A drone's arm folds about this bolt, which must also let springs brake the joint. Distances are along its axis from the middle of the hinge.

On the right, a cheek runs from 9.2 to 17.5, bored 10; its outer face has a slot 11.2 wide and 2 deep. On the left, a cheek runs from 9.0 to 17.5, bored 6. The arm's tongue sits between them with two plastic flanged bushes, bore 6 and 8 long, whose outer faces are 9 either side of the tongue's middle. Outside the left cheek come a 1.2 washer, two disc springs 1.5 high together, and an M6 lock nut 7 high.

The springs pull with 1,300 N and must press the tongue against the left cheek without bending the cheeks together. The bolt may not turn with the arm. In flight it also carries up to about 2.5 kN sideways. Quantity: 1,200 a year.

An ordinary bolt would clamp the two cheeks. This one has to slide through the right cheek and push on the tongue alone, so it needs a shoulder.

The shoulder is a 9.96 mm journal, 7 mm long, sliding in the 10 mm bore and pressing on the right bush. From it a 5.96 mm shank runs 38 mm through bushes and left cheek, far enough for the end to stand 1.8 mm out of the nut. The last 11 mm are threaded M6.

The head is a hexagon, 11 mm across flats and 3 mm thick. Its flats sit in the 11.2 mm slot and stop rotation. It stays 0.5 mm off the slot's floor, so the spring force reaches the bush.

Turning from 11 mm hexagon bar leaves the head's flats as they come. The steel is 42CrMo4, quenched and tempered, which yields at about 900 MPa. 1,300 N on the M6 thread's 20 mm² is 65 MPa, and 2.5 kN in double shear on the shank is 45 MPa. Bending is the hardest load: half of the 2.5 kN, with a lever of 8.25 mm from the middle of the left bush to the middle of its cheek, is 10.3 N m, or about 500 MPa in the shank. The springs' pull brings that to about 540 MPa, so annealed bar could bend and must not be used. The bolt is blackened.

CAD program (CadQuery, mm):

```python
"""Pivot bolt. From the shoulder that presses on the right bush."""

import math

import cadquery as cq

PITCH = {2.5: 0.45, 3: 0.5, 4: 0.7, 6: 1, 10: 0.75}
EDGE_BREAK = 0.3
PIVOT_D = 6
JOURNAL_D = 10
JOURNAL_L = 7
PIVOT_L = 38
PIVOT_PLAY = 0.04
PIVOT_HEAD_AF = 11
PIVOT_HEAD_T = 3

pivot = (
    cq.Workplane("XY")
    .circle((PIVOT_D - PIVOT_PLAY) / 2)
    .extrude(-PIVOT_L)
    .faces("<Z")
    .edges()
    .chamfer(0.7 * PITCH[PIVOT_D])
)
journal = (
    cq.Workplane("XY")
    .circle((JOURNAL_D - PIVOT_PLAY) / 2)
    .extrude(JOURNAL_L)
    .faces("<Z")
    .edges()
    .chamfer(EDGE_BREAK)
)
head = (
    cq.Workplane("XY")
    .workplane(offset=JOURNAL_L)
    .polygon(6, PIVOT_HEAD_AF / math.cos(math.pi / 6))
    .extrude(PIVOT_HEAD_T)
)

result = pivot.union(journal).union(head)
```
